- Displaces the air that draws 200 µl into a pipette's tip.
- Drive: 17 mm up from rest for drawing and 5 mm down for blow-out, in steps of 0.0127 mm. One step may displace 0.2 µl at most.
- Datum: lower edge of the PTFE seal's lip, which is 1.5 mm long. The seal's bore will be made 0.05 mm under the piston; a guide from 2.8 to 8.8 mm above the datum gets 0.1 mm of clearance.
- Chamber below: 4.3 mm across at its floor, 23.6 mm under the datum, and wider above.
- Drive head: magnetic steel, its lower face 17.9 mm above the datum at rest, with a blind bore 3 mm wide and 4.5 mm deep. It must stay on for good.
- Seal drag: about 2 N, both ways.
- The seal must keep its grip over the whole stroke and survive assembly.
- Autoclaved at 121 °C for 20 min.
- 20,000 a year.

Stroke and step bracket the diameter. To draw 200 µl in 17 mm it must be at least 3.88 mm; to keep a step within 0.2 µl, at most 4.47 mm. I take 4 mm: 12.57 µl per mm, so 200 µl need 15.9 mm and a step is 0.16 µl. It clears the chamber's narrow end by 0.15 mm all round.

The 4 mm part is 35.5 mm long. Fully drawn, its end is still 0.6 mm below the seal's lip; at the lowest point it stops 1 mm above the chamber's floor. The end tapers by 0.3 mm in radius over 1 mm, to open the seal without cutting it. Even fully drawn, 1.1 mm of the lip grips the full diameter.

Stainless 316 resists steam. The piston is turned, then ground and polished, because a rough surface would wear the PTFE and leak.

A 3.03 mm spigot presses into the head's 3 mm bore. At 3.5 mm long it ends short of the bore's floor, so the head seats on the shoulder.

CAD program (build123d, mm):

```python
"""Piston, upright, from its lower end, which at rest lies 17.6 mm below the brief's datum."""

from build123d import *

PISTON_D = 4
PISTON_L = 35.5
LEAD_IN = (0.3, 1)
SPIGOT_D = 3.03
SPIGOT_L = 3.5
BREAK = 0.2


def turned(*outline):
    """A solid of revolution about z, from (radius, z) corners."""
    with BuildPart() as body:
        with BuildSketch(Plane.XZ):
            Polygon(*outline, align=None)
        revolve(axis=Axis.Z)
    return body.part


radius, top = PISTON_D / 2, PISTON_L + SPIGOT_L

result = turned((0, 0), (radius - LEAD_IN[0], 0), (radius, LEAD_IN[1]), (radius, PISTON_L), (SPIGOT_D / 2, PISTON_L),
              (SPIGOT_D / 2, top - 2 * BREAK), (SPIGOT_D / 2 - BREAK, top), (0, top))
```
